A drone's motor controller board lies 2 mm above an aluminium sheet, and its solder pins must never touch the metal, even when a crash bends the sheet a little. Please design the barrier between them.

All positions are from the middle of the sheet, which is 62 mm wide and 56 mm front to back. On the left and right, three 1.5 mm pins in a row stand 31.2 mm out, right over a tab that bends down from the sheet there, and stick out 1 mm below the board. The front and rear rows are also 31.2 mm out, so they lie beyond the metal. Nylon rings, 7 mm across, carry the board at ±19, ±19 and must rest on the bare sheet. The box is 69.8 mm square inside.

The pins carry up to 17 V. Damp air and vibration are normal. We build 2,000 drones a year.

At 17 V almost any film insulates; what counts here is that a pin's sharp end does not work through it. Fish paper, 0.5 mm thick, is tough against that and still leaves 0.5 mm of air under the pins.

It is 66 mm wide, 2 mm more than the sheet on each side. The pins at the left and right end 31.95 mm out, so the paper reaches 1 mm past them and shields them from the bent tab. Front to back it stops with the metal at 56 mm, since the pins there have no metal below them.

Four 7.5 mm holes let the nylon rings stand on the sheet, so the soft paper does not set the board's height. A self-adhesive back holds it against vibration. The piece is cut in one stroke on a steel-rule die, with 3 mm corners.

The model, in FreeCAD:

```python
"""Insulator."""

import FreeCAD as App
import Part
from FreeCAD import Vector

POST_PITCH = 38
INSULATOR, INSULATOR_HOLE = (66, 56, 0.5), 7.5
DIE_R = 3

length, width, thickness = INSULATOR

sheet = Part.makeBox(length, width, thickness, Vector(-length / 2, -width / 2, 0))
corners = [
    e
    for e in sheet.Edges
    if abs(e.Vertexes[0].X - e.Vertexes[1].X) < 1e-6
    and abs(e.Vertexes[0].Y - e.Vertexes[1].Y) < 1e-6
]
sheet = sheet.makeFillet(DIE_R, corners)

holes = [
    Part.makeCylinder(INSULATOR_HOLE / 2, thickness + 2, Vector(x, y, -1))
    for x in (-POST_PITCH / 2, POST_PITCH / 2)
    for y in (-POST_PITCH / 2, POST_PITCH / 2)
]

result = sheet.cut(holes)
Part.show(result)
```
